On the right flank of a robot's skirt a white cover panel hides the fixing screws. It needs a dark border, about 10 mm wide to the eye, that also holds it off the skirt. 300 a year.

Heights are from the floor, x and y from the robot's axis, y to the rear. The skirt's level sections are ellipses:

- 222 mm up: half width 241, y -245 to 238
- 433 mm: 192, -203 to 177
- 549 mm: 174, -186 to 151
- 760 mm: 145, -153 to 113

The panel's outline is symmetric about y -15. Before rounding, its corners lie 129 mm from that line at 228 mm height, 81 at 490 and 54 at 700; its rounded peak ends at 737 mm. Its underside lies 2.5 mm off the skirt and is bonded to the border.

Screw heads stand 2.3 mm proud of the skirt. The widest pair reaches 64 mm from the centre line at 262 mm height and 44 mm at 610.

The border is a closed frame that follows a double-curved surface. It is thermoformed from black ABS over the skirt's shape and cut out on a router. The colour goes through, so the cut edge that visitors see needs no paint.

It is 2.2 mm thick. With 0.2 mm to the skirt and 0.1 mm of glue, that brings the panel to its 2.5 mm and just over the screw heads.

The outer outline runs about 10 mm outside the panel: half width 91 mm at 490 mm height, with the lower edge at 218 mm. At the rounded peak the border widens to about 14 mm. The inner outline lies under the panel, 64 mm from the centre line at 490 mm, which leaves a lap of 17 mm to bond. Its opening also keeps clear of the screw heads, by about 4 mm at the upper ones.

The model, in CadQuery:

```python
"""Right piping."""

import math
import cadquery as cq

BOND = 0.1
SKIRT = [(139, 267, -267, 267), (160, 262, -263, 261), (222, 241, -245, 238), (317, 214, -223, 207), (433, 192, -203, 177),
         (549, 174, -186, 151), (665, 159, -169, 129), (760, 145, -153, 113)]
PIPING_Y = -15
PIPING_T = 2.2
PIPING_OUTER = [(141, 218, 42), (91, 490, 900), (64, 712, 70), (0, 762, 42)]
PIPING_INNER = [(108, 244, 18), (64, 490, 900), (38, 682, 60), (0, 719, 18)]


def section(z, half, front, rear):
    """The outline at height z: two half ellipses, half wide to either side, from front to rear in y."""
    edges = []
    for deep in (rear, front):
        turns = [k * math.pi / 400 for k in range(401)]
        fine = [cq.Vector(half * math.cos(t), deep * math.sin(t) if 0 < k < 400 else 0, z) for k, t in enumerate(turns)]
        run = [0]
        for a, b in zip(fine, fine[1:]):
            run.append(run[-1] + (b - a).Length)
        points = [fine[0]]
        for k in range(1, 12):
            s = run[-1] * k / 12
            i = sum(r <= s for r in run) - 1
            points.append(fine[i] + (fine[i + 1] - fine[i]) * ((s - run[i]) / (run[i + 1] - run[i])))
        points.append(fine[-1])
        ways = [cq.Vector(0, way * math.copysign(run[-1] / 12, deep), 0) for way in (1, -1)]
        edges.append(cq.Edge.makeSpline(points, tangents=ways, parameters=list(range(13)), scale=False))
    return cq.Wire.assembleEdges(edges)


def even(rows):
    """Rows at even steps, on curves that pass through the given ones and never overshoot them: a loft through uneven sections bulges."""
    steps = [math.hypot(b[0] - a[0], max(abs(v - u) for u, v in zip(a[1:], b[1:]))) for a, b in zip(rows, rows[1:])]
    rates = [[(v - u) / h for u, v in zip(a, b)] for a, b, h in zip(rows, rows[1:], steps)]
    slopes = [rates[0], *([2 * p * q / (p + q) if p * q > 0 else 0 for p, q in zip(a, b)] for a, b in zip(rates, rates[1:])), rates[-1]]
    out, count = [], min(max(round(sum(steps) / 15), 20), 40)
    for i in range(count):
        s, k = i * sum(steps) / (count - 1), 0
        while k < len(steps) - 1 and s > steps[k]:
            s, k = s - steps[k], k + 1
        t, h = s / steps[k], steps[k]
        out.append([(1 + 2 * t) * (1 - t) ** 2 * a + t * (1 - t) ** 2 * h * p + t * t * (3 - 2 * t) * b + t * t * (t - 1) * h * q
                    for a, b, p, q in zip(rows[k], rows[k + 1], slopes[k], slopes[k + 1])])
    return out


def skirt_body(inset, past=6):
    """A smooth upright solid through the skirt's rows, inset by that much or, if negative, grown; it runs past both ends."""
    inner = []
    for k, (z, half, front, rear) in enumerate(SKIRT):
        below, above = SKIRT[max(k - 1, 0)], SKIRT[min(k + 1, len(SKIRT) - 1)]
        side, near, far = (inset * math.hypot(1, (above[i] - below[i]) / (above[0] - below[0])) for i in (1, 2, 3))
        inner.append((z, half - side, front + near, rear - far))
    for end, neighbour in ((0, 1), (-1, -2)):
        share = past / abs(inner[end][0] - inner[neighbour][0])
        inner[end] = tuple(a + share * (a - b) for a, b in zip(inner[end], inner[neighbour]))
    return cq.Workplane(obj=cq.Solid.makeLoft([section(*row) for row in even(inner)]))


def rounded(plane, corners):
    """A polygon with a radius of its own at each corner (x, y, radius)."""
    ring, arcs = [(cq.Vector(x, y), r) for x, y, r in corners], []
    for (before, _), (corner, r), (after, _) in zip(ring[-1:] + ring, ring, ring[1:] + ring):
        back, on = (before - corner).normalized(), (after - corner).normalized()
        half = math.acos(back.dot(on)) / 2
        arcs.append((corner + back * (r / math.tan(half)), corner + (back + on).normalized() * (r / math.sin(half) - r), corner + on * (r / math.tan(half))))
    start, middle, end = arcs[0]
    outline = cq.Workplane(plane).moveTo(start.x, start.y).threePointArc(middle, end)
    for start, middle, end in arcs[1:]:
        outline = outline.lineTo(start.x, start.y).threePointArc(middle, end)
    return outline.close()


def loop(plane, corners):
    """A rounded outline, symmetric about its y axis, from the corners of one side."""
    return rounded(plane, corners + [(-x, y, r) for x, y, r in corners[::-1] if x])


side = -1
side_plane = cq.Plane(origin=(0, PIPING_Y, 0), xDir=(0, side, 0), normal=(side, 0, 0))

cutter = loop(side_plane, PIPING_OUTER).extrude(300).cut(loop(side_plane, PIPING_INNER).extrude(300))

# The layer of the skirt's skin between two depths, as far as it lies in the cutter.
result = cutter.intersect(skirt_body(-PIPING_T - 2 * BOND)).cut(skirt_body(-2 * BOND))
```
